- Shows a gripper's status lamp through the wall of its housing.
- Datum: the wall's inner face, on the axis of the light, outward positive.
- The aluminium wall is 1.6 mm thick with a 4 mm round hole.
- The lamp sits on a circuit board whose face is 5.4 mm behind the wall; keep at least 2 mm free over that board.
- Two posts inside the wall stand 11.6 mm apart, with the hole midway between them.
- An adapter plate may be bolted flat against the outside, so nothing may stand proud.
- It is fitted from inside before the board goes in, and must not fall out on a moving robot arm.
- Dry indoor use, IP40. 1,500 a year, in a mould without slides.

Fitting from inside suggests a plug with a flange behind it. The plug is 3.85 mm across for the 4 mm hole and 0.8 mm long, so its face stays 0.8 mm below the outside of the wall and an adapter plate lies flat.

The flange is 6 mm across and 1.2 mm thick. It gives the adhesive a ring to hold on, can't pass through the hole, and fits easily between the posts. Behind it a stem of 2.6 mm reaches 1.6 mm toward the lamp to pick up its light, which leaves 2.6 mm to the board.

The material is tinted polycarbonate, clear enough to guide the light and tough enough for a robot arm. The mould parts under the flange and is gated on its rim, away from the faces that the light passes through. The stem tapers to 2.4 mm, so it releases without a slide.

CAD program (build123d, mm):

```python
"""Light window. Along Z, which points out of the body; origin on the face that lies against the wall."""

from build123d import *

LIGHT_D = 4
LIGHT_SUNK = 0.8
WALL = 1.6
LIGHT_FLANGE, LIGHT_FLANGE_T, LIGHT_STEM, LIGHT_STEM_L, LIGHT_PLAY = 6, 1.2, 2.6, 1.6, 0.15
ON_BASE = (Align.CENTER, Align.CENTER, Align.MIN)
HANGING = (Align.CENTER, Align.CENTER, Align.MAX)

with BuildPart() as window:
    Cylinder((LIGHT_D - LIGHT_PLAY) / 2, WALL - LIGHT_SUNK, align=ON_BASE)
    Cylinder(LIGHT_FLANGE / 2, LIGHT_FLANGE_T, align=HANGING)
    with Locations((0, 0, -LIGHT_FLANGE_T)):
        Cone(LIGHT_STEM / 2 - 0.1, LIGHT_STEM / 2, LIGHT_STEM_L, align=HANGING)

result = window.part
```
